One side of a quadcopter, with two 41 mm propellers, needs a guard that keeps walls off the blades and that a child can push on from below and pull off again; 400,000 are needed a year. With x outward and y fore and aft from the aircraft's middle, and heights above the floor, the rotor axes are at x 36.0, y ±34.0, and the blades turn between about 24.8 and 27.8 mm. It holds on two feet on those axes, 8.1 mm across and free from 8.0 to 12.7 mm, each with a lead duct 3.2 mm wide that reaches 5.4 mm from the axis, inward and toward the middle at 34.5° to x, and with two nibs 0.3 mm proud just below 8.0 mm; the aircraft weighs 37 g, may fall 1 m, and must stay under 150 mm in width and length.

It has to spring over the nibs time after time and bend in a crash rather than break, which points to polypropylene, injection moulded in one piece.

Each collar is 7.9 mm in bore, 0.2 mm under the foot, and slit where it loops round the duct. It opens over the nibs and then grips, and the duct keeps it from turning.

From each collar a strut of two 1.3 mm bars rises outward in a curve and passes more than 5 mm under the blade tips. The struts carry a rail 3.8 mm wide and 0.9 mm thick, 6.3 mm outside the tips. A rib 1.2 mm high along its outer edge stiffens it for little mass.

At both ends the rail curves inward as a horn that reaches 13 mm beyond the blades, so a flat wall touches the horn first. Small upright tabs where the struts meet the rail take side knocks. The piece is symmetrical end for end, so it fits either side.

CAD program (CadQuery, mm):

```python
"""Guard."""

import math
import cadquery as cq

DRAFT = 1.0
RIB_DRAFT = 0.6
SEAT_BAND = 2.8  # the length of a seat that has no draft
HINGE_X, HINGE_Y = 23.5, 25.4
ARM_REACH = 15.2
ARM_ANGLE = 34.5
ROTOR_X = HINGE_X + ARM_REACH * math.cos(math.radians(ARM_ANGLE))
ROTOR_Y = HINGE_Y + ARM_REACH * math.sin(math.radians(ARM_ANGLE))
POD_D = 8.1
DUCT_W = 1.6
DUCT_R = 4.6
DUCT_WALL = 0.8
RING_WALL, RING_BOTTOM, RING_TOP = 0.8, 8.0, 12.7
RING_SLIT, RING_GRIP = 1.2, 0.2  # the free collar is so much smaller than the foot
RAIL_X, RAIL_W, RAIL_Z, RAIL_T = 62.8, 3.8, 27.3, 0.9
RAIL_RIB_W, RAIL_RIB_H = 0.9, 1.2
NODE_Y = 48.5
HORN_OUTER = [(66.5, 51.0), (62.2, 60.5), (54.0, 67.8)]
HORN_INNER = [(62.8, 50.0), (59.2, 58.3), (52.3, 66.0)]
HORN_TIP = (52.5, 67.5)
STRUT_ANGLE, STRUT_ROOT_W, STRUT_NODE_W, STRUT_BAR, STRUT_T = 26.5, 9.0, 4.0, 1.3, 1.3
STRUT_SLOT_END, STRUT_END = 26.2, 31.5
STRUT_RISE = [(5.6, RING_TOP), (17.0, 18.0), (28.6, RAIL_Z)]  # radius from the motor, height
TAB_L, TAB_TOP_L, TAB_T, TAB_TOP, TAB_BOTTOM, TAB_OUT = 6.6, 3.6, 1.1, 33.2, 25.2, 0.5


def polar(r, angle):
    return r * math.cos(math.radians(angle)), r * math.sin(math.radians(angle))


def both_sides(half):
    """A closed outline from its +x half."""
    return [*half, *((-x, v) for x, v in reversed(half))]


def rib(x0, x1, y0, y1, z0, z1, draft=RIB_DRAFT):
    """A block with that outline at z0, which narrows toward z1."""
    return (
        cq.Workplane("XY", origin=((x0 + x1) / 2, (y0 + y1) / 2, z0))
        .rect(abs(x1 - x0), abs(y1 - y0))
        .extrude(z1 - z0, taper=draft)
    )


def duct(grow, top, bottom):
    """The way for the leads on the pod's inner side, or what lies `grow` round it."""
    return rib(-DUCT_R - grow, 0, -DUCT_W / 2 - grow, DUCT_W / 2 + grow, top, bottom)


def at_rotor(body, angle):
    """Turns a body about the motor's axis and puts it in its place."""
    return body.rotate((0, 0, 0), (0, 0, 1), angle).translate((ROTOR_X, ROTOR_Y, 0))


def strut_bowl(above, below):
    """The dished sheet round the motor that a strut is cut from."""
    up = [(r, z + above) for r, z in STRUT_RISE]
    down = [(r + 0.4 * below, z - below) for r, z in STRUT_RISE]
    return (
        cq.Workplane("XZ")
        .moveTo(0, up[0][1])
        .lineTo(*up[0])
        .threePointArc(up[1], up[2])
        .lineTo(STRUT_END + 2, up[2][1])
        .lineTo(STRUT_END + 2, down[2][1])
        .lineTo(*down[2])
        .threePointArc(down[1], down[0])
        .lineTo(0, down[0][1])
        .close()
        .revolve(360, (0, 0), (0, 1))
        .rotate((0, 0, 0), (0, 0, 1), 180)
    )


def collar_bore():
    r = (POD_D - RING_GRIP) / 2
    return (
        cq.Workplane("XZ")
        .polyline([
            (0, RING_BOTTOM),
            (r - 0.06, RING_BOTTOM),
            (r, RING_TOP - SEAT_BAND),
            (r, RING_TOP - 0.5),
            (r + 0.25, RING_TOP),
            (0, RING_TOP),
        ])
        .close()
        .revolve(360, (0, 0), (0, 1))
        .union(duct(DUCT_WALL + 0.1, RING_TOP, RING_BOTTOM))
        .union(rib(-POD_D, 0, -RING_SLIT / 2, RING_SLIT / 2, RING_TOP, RING_BOTTOM))
    )


def half(x):
    """Half the width of a strut at x from the motor."""
    return STRUT_ROOT_W / 2 + (STRUT_NODE_W - STRUT_ROOT_W) / 2 * x / STRUT_END


rail_out, rail_bottom = RAIL_X + RAIL_W, RAIL_Z - RAIL_T

# a strut: two bars that rise from the collar to the node
start = POD_D / 2 + RING_WALL + 0.6
slot = (
    cq.Workplane("XY", origin=(0, 0, RING_BOTTOM))
    .polyline([
        (x, side * (half(x) - STRUT_BAR))
        for x, side in ((start, -1), (STRUT_SLOT_END, -1), (STRUT_SLOT_END, 1), (start, 1))
    ])
    .close()
    .extrude(20)
    .edges("|Z")
    .fillet(1.0)
)
strut = (
    cq.Workplane("XY", origin=(0, 0, RING_BOTTOM))
    .polyline([(0, -half(0)), (STRUT_END, -half(STRUT_END)), (STRUT_END, half(STRUT_END)), (0, half(0))])
    .close()
    .extrude(20)
    .cut(slot)
    .intersect(strut_bowl(0, STRUT_T))
)

# half of the rail with its horn, the rib along their outer edge, and the bumper tab
rail = (
    cq.Workplane("XY", origin=(0, 0, rail_bottom))
    .moveTo(RAIL_X, 0)
    .lineTo(rail_out, 0)
    .lineTo(*HORN_OUTER[0])
    .threePointArc(HORN_OUTER[1], HORN_OUTER[2])
    .threePointArc(HORN_TIP, HORN_INNER[2])
    .threePointArc(HORN_INNER[1], HORN_INNER[0])
    .close()
    .extrude(RAIL_T)
)
back = [(x - dx, y - dy) for (x, y), (dx, dy) in zip(HORN_OUTER, (polar(RAIL_RIB_W, a) for a in (0, 32, 50)))]
rail_rib = (
    cq.Workplane("XY", origin=(0, 0, RAIL_Z))
    .moveTo(rail_out - RAIL_RIB_W, 0)
    .lineTo(rail_out, 0)
    .lineTo(*HORN_OUTER[0])
    .threePointArc(HORN_OUTER[1], HORN_OUTER[2])
    .lineTo(*back[2])
    .threePointArc(back[1], back[0])
    .close()
    .extrude(RAIL_RIB_H)
)
tab = (
    cq.Workplane("YZ", origin=(rail_out + TAB_OUT, NODE_Y, 0))
    .polyline(both_sides([
        (TAB_L / 2 - 1, TAB_BOTTOM),
        (TAB_L / 2, rail_bottom),
        (TAB_L / 2 - 0.2, RAIL_Z + 2.5),
        (TAB_TOP_L / 2, TAB_TOP),
    ]))
    .close()
    .extrude(-TAB_T)
    .edges("|X")
    .edges(">Z")
    .fillet(1.0)
    .intersect(rib(rail_out + TAB_OUT - TAB_T - 0.03, rail_out + TAB_OUT + 0.03, 40, 60, TAB_BOTTOM, TAB_TOP, DRAFT))
)

# the collar, slit through the loop round the foot cap's duct, so that it springs open over the nibs
loop_l = DUCT_R + DUCT_WALL + RING_WALL + 0.1
loop_w = DUCT_W + 2 * (DUCT_WALL + RING_WALL + 0.1)
loop = (
    cq.Workplane("XY", origin=(-loop_l / 2, 0, RING_TOP))
    .placeSketch(cq.Sketch().rect(loop_l, loop_w).vertices().fillet(0.8))
    .extrude(RING_BOTTOM - RING_TOP, taper=DRAFT)
)
collar = (
    cq.Workplane("XY", origin=(0, 0, RING_TOP))
    .circle(POD_D / 2 + RING_WALL)
    .extrude(RING_BOTTOM - RING_TOP, taper=DRAFT)
    .union(loop)
)

guard = (
    at_rotor(strut, STRUT_ANGLE)
    .union(rail)
    .union(rail_rib)
    .union(tab)
    .union(at_rotor(collar, ARM_ANGLE))
    .cut(at_rotor(collar_bore(), ARM_ANGLE))
)

result = guard.mirror("XZ", union=True)
```
